An orbital shaker's carrier, taken as 2.4 kg on a throw of 1.5 mm, needs an opposing mass on its drive crank, which turns at up to 600 rpm. Measured from the crank's axis, the part sits on an 8 mm journal with a 0.5 mm deep flat on the crank pin's side, between a 12 mm spacer ring above and a belt pulley below, with room for 55 mm of radius and 11 mm of height. It must keep its angle to the pin, it works in a closed, dry trough, and the yearly need is 25.

The carrier's moment is 2.4 kg x 1.5 mm = 3.6 kg mm, and the weight has to match it on the side away from the pin. A half disc puts its mass far out. In 9.53 mm steel plate, a radius of 42 mm gives 2/3 x 42³ x 9.53 mm x 7.85 g/cm³ = 3.7 kg mm, and the hub on the other side takes back about 0.1. Aluminium at the same thickness would need 60 mm, more than there is room for.

S235 plate is laser-cut and zinc plated. The bore is reamed to 8.03 mm so that it slides on the journal without rattling.

The square hub reaches 12 mm past the axis on the pin's side. That leaves about 8 mm of M4 thread for a set screw, which bears on the crank's flat and fixes the angle. At full speed the weight pulls with 14 N, which the journal carries. Corners of 5 mm radius ease the step from hub to disc.

The model, in CadQuery:

```python
"""Counterweight."""

import cadquery as cq

SLIP_BORE = 8.03
WEIGHT_R, WEIGHT_HUB_R, WEIGHT_T, WEIGHT_CORNER = 42, 12, 9.53, 5  # balances 2.4 kg on the throw

weight = (
    cq.Workplane("XY")
    .moveTo(0, -WEIGHT_R)
    .threePointArc((WEIGHT_R, 0), (0, WEIGHT_R))
    .lineTo(0, WEIGHT_HUB_R)
    .lineTo(-WEIGHT_HUB_R, WEIGHT_HUB_R)
    .lineTo(-WEIGHT_HUB_R, -WEIGHT_HUB_R)
    .lineTo(0, -WEIGHT_HUB_R)
    .close()
    .extrude(WEIGHT_T)
    .edges("|Z")
    .fillet(WEIGHT_CORNER)
    .faces(">Z")
    .workplane(origin=(0, 0, 0))
    .hole(SLIP_BORE)
)

set_screw = (
    cq.Workplane("YZ", origin=(0, 0, WEIGHT_T / 2))
    .circle(4 / 2)
    .extrude(-WEIGHT_HUB_R)
)

result = weight.cut(set_screw)
```
